- The bearing hub in the middle of the lever that tips a loader's bucket.
- The lever is 203 mm thick there, welded from three plates with 222 mm holes. It swings in a fork with a 220 mm gap.
- Inside run a 140 mm pin and, from each end, a bush (160 mm outside, pressed in, 88 mm long) and a wiper seal (160 x 6 mm).
- Grease leaves the pin from an 8 mm hole at mid-length and must reach both bushes.
- Load: 2,400 kN at stall, square to the pin.
- The two bushes must line up after welding.
- Rock dust and water. 60 a year.

At 218 mm long the hub fills the 220 mm fork with 1 mm to spare at each side, and stands 7 mm out of the lever's faces for its welds. The outside is 220 mm, so it slips into the 222 mm holes. With that play it doesn't bear on the plates all across, so its welds must carry the load. As drawn, they are a 7 mm fillet round each end, and too weak: 2,400,000 / (2 x 3.14 x 220 x 0.7 x 7) = 354 MPa, where welds in S355 may take about 240. Before it is made, the holes in the two outer plates must get a bevel 20 mm deep at the lever's faces, to be filled with weld: 2,400,000 / (2 x 3.14 x 220 x 20) = 87 MPa.

From each end a 160 mm seat runs 94 mm deep, for one bush and one seal. Between them stays a 30 mm land with a 150 mm bore. It stops the bushes as they are pressed in, and its 5 mm gap round the pin is the grease chamber that feeds both.

It is turned from hollow S355 bar, which welds to the lever plates. The seats are finished only after welding, bored in line in one set-up, since the heat would pull finished seats out of true.

The model, in CadQuery:

```python
"""Lever hub."""

import cadquery as cq

BUSH_L = 88
PIN_SEAL_W = 6
BUSH_SEAT = BUSH_L + PIN_SEAL_W
LEVER_BUSH_D = 160
LEVER_BOSS_D = 220
LONG_HUB = 218


def turned(profile):
    """A piece revolved about z from its (radius, z) profile."""
    return cq.Workplane("XZ").polyline(profile).close().revolve(360, (0, 0), (0, 1))


outer = LEVER_BOSS_D
seat = LEVER_BUSH_D

o, b, far, length = outer / 2, seat / 2, LONG_HUB - BUSH_SEAT, LONG_HUB

result = turned([
    (b + 1, 0), (o - 1, 0), (o, 1),
    (o, length - 1), (o - 1, length), (b + 1, length), (b, length - 1),
    (b, far), (b - 5, far), (b - 5, BUSH_SEAT), (b, BUSH_SEAT), (b, 1),
])
```
